The driven rotor of an oil-injected screw compressor takes 40 N m at 3,600 rpm, anticlockwise seen from its drive end. We need 600 a year.

x counts in mm from the inlet end of the rotor space toward the outlet.
- Space: Ø92.14 × 105. Gaps: 0.12 at the tips, 0.14 at the inlet end, 0.06 at the outlet end, set at assembly.
- Mating rotor: 66 from this axis, six flutes, left-hand, lead 180, turning at 5/6 of the speed; 0.10 between flanks.
- End walls: holes Ø37.4 from x −12 to 0, Ø37.2 from 105 to 117.
- Bearings, bore 30: one from x −14 to −30; three from 119 to 167, then an M30 × 1.5 lock nut with tab washer.
- Drive end, bore 28: seal sleeve from x −36 to −56, coupling hub on to −101, key 8 × 7 × 40.

Speed ratio and mating lead leave five lobes with a 150 mm lead. The helix is right-hand, so that this direction of turning carries the pockets to the outlet. I turn the rotor from C45 bar, mill the flutes, and grind lobes and journals.

The lobes are 104.8 mm long and Ø91.9 over their tips, with a solid core of Ø56. Each rotor gives up 0.05 mm for the flank gap. Lobe surfaces are held to ±0.015 mm from the journals, because errors of both rotors eat into the same 0.10 mm.

From the drive end the shaft steps up from 28 to 30 and 37 mm, so every ring goes on from its own side, the bearings and the seal sleeve under a press. The 37 mm necks give the bearings a 3.5 mm shoulder, and nearly fill the holes in the end walls. The outlet shoulder stands at x 118.5, which leaves 0.5 mm for the shim that sets the end gap. In a plain corner there, grinding would leave a radius: one of 0.3 mm would hold the shim, which has no chamfer, about 0.1 mm off the shoulder, more than the 0.06 mm gap. So the seat has a relief beside this shoulder, 2 mm wide and 0.3 mm deep. The shim lies wholly over it and can sink to its floor, so the relief also runs 0.3 mm into the shoulder's face: its own corner, turned with a radius of 0.3 mm at most, then stays clear of the shim. This leaves the shim 2.8 mm of the face to bear on.

The keyway leaves 24 mm of shaft: 16 × 40,000 / (π × 24³) = 15 MPa.

The part in FreeCAD (millimetres):

```python
"""Male rotor."""

import math
import FreeCAD as App
import Part
from FreeCAD import Vector

X = Vector(1, 0, 0)
Z = Vector(0, 0, 1)
ORIGIN = Vector(0, 0, 0)
MALE_LOBES, FEMALE_LOBES, CENTRES = 5, 6, 66
MALE_PITCH_R = CENTRES * MALE_LOBES / (MALE_LOBES + FEMALE_LOBES)
LOBE_H, ROOT_H = 16, 2  # the generating rack above and below its pitch line
ROUND_FLANK, STEEP_FLANK = (19, 12), (12, 8)  # widths of each flank: at the pitch line, of its crown
MALE_LEAD, BORE_L = 150, 105
FLANK_GAP = 0.05
INLET_GAP = 0.14
OUTLET_GAP = 0.06
MALE_BEARING = (30, 62, 16)
TIGHT = 0.014  # seats of the bearings, the seal sleeve and the hub: within m5, which is +0.008 to +0.017
ROTOR_NECK = 7
END_WALL = 14
INLET_FACE = -34
OUTLET_FACE = 167
DRIVE_END_D, DRIVE_END_X, KEY_X, KEY_L = 28, -101, -77, 40
DRIVE_SHOULDER = INLET_FACE - 2
SHIM_T = 0.5
SHIM_RELIEF = (2, 0.3, 0.7)  # in the corner under the shim: width along the seat, depth into seat and face, height up the face; corner radius 0.3 at most
ROTOR_END = OUTLET_FACE + 10
TAB_SLOT = (6, 3, 16)


def turned(points):
    """A profile of (radius, height) revolved about the X axis."""
    corners = [Vector(height, radius, 0) for radius, height in points]
    profile = Part.Face(Part.makePolygon(corners + corners[:1]))
    return profile.revolve(ORIGIN, X, 360)


def rack_curves():
    """One pitch of the rack that generates both rotors: four parabolas of (along, height)."""
    pitch = 2 * math.pi * MALE_PITCH_R / MALE_LOBES
    (wide, wide_crown), (steep, steep_crown) = ROUND_FLANK, STEEP_FLANK
    wide_foot, steep_foot = (w + (w - crown) * ROOT_H / LOBE_H for w, crown in (ROUND_FLANK, STEEP_FLANK))
    root = (steep_foot + pitch - wide_foot) / 2
    return [
        [(root - pitch, -ROOT_H), (-wide_foot, -ROOT_H), (-wide, 0)],
        [(-wide, 0), (-wide_crown, LOBE_H), (0, LOBE_H)],
        [(0, LOBE_H), (steep_crown, LOBE_H), (steep, 0)],
        [(steep, 0), (steep_foot, -ROOT_H), (root, -ROOT_H)],
    ]


def flank_point(curve, t, pitch_r, side, turn):
    """The point that the rack leaves on the male (side 1) or female (side -1) rotor as it rolls on the pitch circle."""
    a, b, c = (Vector(p[0], p[1], 0) for p in curve)
    way = (b - a) * (1 - t) + (c - b) * t
    way.normalize()
    point = a * (1 - t) ** 2 + b * (2 * t * (1 - t)) + c * t ** 2 + Vector(way.y, -way.x, 0) * (side * FLANK_GAP)
    aside = -point.y * way.y / way.x
    roll = App.Rotation(Z, math.degrees((point.x - aside) / pitch_r) + turn)
    radial = roll.multVec(Vector(pitch_r + side * point.y, aside, 0))
    return Vector(INLET_GAP, -side * radial.x, -radial.y)


def rotor_body(pitch_r, lobes, side):
    length, lead = BORE_L - INLET_GAP - OUTLET_GAP, MALE_LEAD * lobes / MALE_LOBES
    edges = []
    for lobe in range(lobes):
        for curve in rack_curves():
            flank = Part.BSplineCurve()
            flank.interpolate([flank_point(curve, k / 10, pitch_r, side, 360 * lobe / lobes) for k in range(11)])
            edges.append(flank.toShape())
    profile = Part.Wire(edges)

    start = Vector(INLET_GAP, 0, 0)
    spine = Part.Wire([Part.makeLine(start, start + X * length)])
    helix = Part.makeHelix(lead, length, 1, 0, side < 0)
    helix.Placement = App.Placement(start, App.Rotation(Z, X))
    sweep = Part.BRepOffsetAPI.MakePipeShell(spine)
    sweep.setAuxiliarySpine(helix, True, 0)
    sweep.add(profile)
    sweep.build()
    sweep.makeSolid()
    return sweep.shape()


def journal_profiles(bearing, start):
    """The inlet and the outlet journal, each from its end to the lobes: bearing seat and neck, at the outlet after a thread and its relief."""
    d, _, wide = bearing
    r, fit, neck, shoulder = d / 2, (d + TIGHT) / 2, (d + ROTOR_NECK) / 2, OUTLET_FACE - 3 * wide - SHIM_T
    along, deep, up = SHIM_RELIEF
    inlet = [(r - 0.6, start), (fit, start + 1.5), (fit, -END_WALL), (neck, -END_WALL), (neck, INLET_GAP)]
    outlet = [(r - 1.2, ROTOR_END), (r, ROTOR_END - 1.2), (r, OUTLET_FACE), (r - 1.2, OUTLET_FACE), (r - 1.2, OUTLET_FACE - 3),
              (fit, OUTLET_FACE - 3), (fit, shoulder + along), (fit - deep, shoulder + along), (fit - deep, shoulder - deep),
              (fit, shoulder - deep), (fit + up, shoulder), (neck, shoulder), (neck, BORE_L - OUTLET_GAP)]
    return inlet, outlet


def male_journals():
    r = (DRIVE_END_D + TIGHT) / 2
    inlet, outlet = journal_profiles(MALE_BEARING, DRIVE_SHOULDER)
    return [(r - 1.2, DRIVE_END_X), (r, DRIVE_END_X + 3), (r, DRIVE_SHOULDER), *inlet], outlet


def keyway(middle, floor, length, width):
    r = width / 2
    x1, x2 = middle - length / 2 + r, middle + length / 2 - r
    outline = Part.Wire([
        Part.LineSegment(Vector(x1, -r, floor), Vector(x2, -r, floor)).toShape(),
        Part.Arc(Vector(x2, -r, floor), Vector(x2 + r, 0, floor), Vector(x2, r, floor)).toShape(),
        Part.LineSegment(Vector(x2, r, floor), Vector(x1, r, floor)).toShape(),
        Part.Arc(Vector(x1, r, floor), Vector(x1 - r, 0, floor), Vector(x1, -r, floor)).toShape(),
    ])
    return Part.Face(outline).extrude(Z * width)


def rotor_shaft(inlet, outlet, bearing):
    start, (wide, deep, length) = inlet[0][1], TAB_SLOT
    shaft = turned([(0, start + 4.3), (2.5, start), *inlet, *outlet[::-1], (2.5, ROTOR_END), (0, ROTOR_END - 4.3)])  # with 60 degree centres
    return shaft.cut(keyway(ROTOR_END, bearing[0] / 2 - deep, 2 * length, wide))  # for the tab washer


part = rotor_shaft(*male_journals(), MALE_BEARING)
part = part.cut(keyway(KEY_X, DRIVE_END_D / 2 - 4, KEY_L, 8))  # DIN 6885 key 8 x 7
part = part.fuse(rotor_body(MALE_PITCH_R, MALE_LOBES, 1))

result = part
Part.show(result)
```
